Eighty a year, two in each hull: cross walls that keep the hull of a tracked robot square while its tracks twist it. y is measured from the centre line, z from the ground.

The hull is 848 mm wide inside. Its floor is at z 254, its deck frame at z 624, and welds run along the lower corners. Both walls are the same piece.

A water pipe runs through one wall on the centre line at z 330. There it has a coupling of 94 mm diameter, whose clamp reaches 63 mm to one side; pipe and coupling slide in lengthwise after the wall is welded. That wall also carries a shelf, welded on at z 395 to 400 over the full width. The other takes a welded lengthwise plate on the centre line, from the floor up to z 590 where metal is available. Cable bundles must cross both, high up on either side. Two cooling hoses of 8 mm cross both low down on one side, with their centres at y 110 to 130 and z 320 to 348.

A cross wall works in shear, so a flat plate is stiff enough and folds would only get in the way of the welds. I use 4 mm S235, laser cut.

The notch for the pipe is open at the bottom, 132 mm wide and up to z 386. It clears the clamp by 3 mm, so pipe and coupling can slide through the welded wall. Its upper corners have a 30 mm radius.

Two windows of 330 x 160 mm high up pass the cables, and two of 260 x 70 lower down save mass; one of these also passes the hoses. Between them a solid band from z 360 to 430 backs the shelf's weld. A post 100 mm wide stays on the centre line above the notch, for the lengthwise plate.

The narrowest metal is the 19 mm strip between notch and lower window; the floor weld supports its foot. The bottom corners are cut off by 12 mm to pass the hull's seams.

The model, in CadQuery:

```python
"""Bulkhead."""

import cadquery as cq

HULL_HALF = 424
BELLY_T = 4
HULL_FLOOR = 250
HULL_TOP = 624
FLOOR_IN = HULL_FLOOR + BELLY_T
SHELF_Z = 400

notch = 66  # passes the pipe coupling
part = (
    cq.Workplane("YZ")
    .polyline([
        (-HULL_HALF, HULL_TOP), (-HULL_HALF, FLOOR_IN + 12), (12 - HULL_HALF, FLOOR_IN),
        (-notch, FLOOR_IN), (-notch, SHELF_Z - 14), (notch, SHELF_Z - 14), (notch, FLOOR_IN),
        (HULL_HALF - 12, FLOOR_IN), (HULL_HALF, FLOOR_IN + 12), (HULL_HALF, HULL_TOP),
    ])
    .close()
    .extrude(BELLY_T)
    .edges("|X")
    .edges(cq.selectors.BoxSelector((-1, -notch - 1, SHELF_Z - 15), (BELLY_T + 1, notch + 1, SHELF_Z - 13)))
    .fillet(30)
)

for width, height, r, z in ((330, 160, 40, 510), (260, 70, 30, 325)):
    windows = (
        cq.Workplane("YZ")
        .pushPoints([(-215, z), (215, z)])
        .rect(width, height)
        .extrude(BELLY_T)
        .edges("|X")
        .fillet(r)
    )
    part = part.cut(windows)

result = part
```
